- The fixed face of a motor's holding brake: springs press a rotating lined disc against it.
- Datum: the brake magnet's front face and the axis.
- Three spacers end 11 mm in front of the datum, on a 138 mm circle at 30°, 150° and 270°. M5 screws pass through them into the magnet.
- Lining: a ring from 57 to 63.7 mm radius, pressed on with 1,212 N. This face takes up to 36 N m.
- A splined hub of 69 mm diameter turns through the middle.
- Tied cables run 18.2 mm in front of the datum.
- A cable duct passes over the top, 67.5 mm above the axis.
- The housing's inside radius is 76.8 mm.
- Make 6,000 a year, for a dry space behind the winding.

A full disc out to the spacers would hit the cable duct. The plate is therefore a ring of 65 mm radius, which covers the lining by 1.3 mm and passes 2.5 mm under the duct, with three ears reaching 76 mm. The 76 mm bore leaves 3.5 mm round the hub.

There are 7.2 mm between spacers and cables. The plate takes 5.8 of them, and countersunk screws keep their heads out of the rest.

As a ring on three supports, it carries the 1,212 N with about 30 MPa of bending in its 27 x 5.8 mm section. The torque adds some 170 N at each ear. Mild steel is ample, and 4 mm fillets ease the ears into the ring.

The outline is blanked from 6 mm plate. Blanking leaves it slightly bent, and the lining needs a flat face, so both sides are ground after drilling. Blackening is enough protection in a dry space.

CAD program (CadQuery, mm):

```python
"""Brake plate. z = 0 is the face that the disc rubs on, 11 mm in front of the magnet's front face; z points away from the magnet, y up."""

import math
import cadquery as cq

CLEAR = {2: 2.2, 3: 3.4, 4: 4.5, 5: 5.5, 6: 6.6, 10: 11.0}


def polar(radius, angle):
    return radius * math.cos(math.radians(angle)), radius * math.sin(math.radians(angle))


def ring_of(radius, count, first=0):
    return [polar(radius, first + 360 * k / count) for k in range(count)]


SPACER_CIRCLE_R = 69
SPACER_ANGLE = 30
SPACER_PLACES = ring_of(SPACER_CIRCLE_R, 3, SPACER_ANGLE)
PLATE = 5.8
PLATE_R = (38, 65)
PLATE_EAR = 7
PLATE_SINK = 11.2

ears = (
    cq.Workplane("XY")
    .polarArray(SPACER_CIRCLE_R + PLATE_EAR - 30 / 2, SPACER_ANGLE, 360, len(SPACER_PLACES))
    .slot2D(30, 2 * PLATE_EAR)
    .extrude(PLATE)
)

plate = (
    cq.Workplane("XY")
    .circle(PLATE_R[1])
    .extrude(PLATE)
    .union(ears)
    .edges("|Z")
    .filter(lambda e: math.hypot(e.Center().x, e.Center().y) < PLATE_R[1] + 0.01 and abs(e.Center().y) > 1)
    .fillet(4)
    .faces(">Z")
    .workplane(origin=(0, 0, 0))
    .hole(2 * PLATE_R[0])
    .faces(">Z")
    .workplane(origin=(0, 0, 0))
    .pushPoints(SPACER_PLACES)
    .cskHole(CLEAR[5], PLATE_SINK, 90)
)

result = plate
```
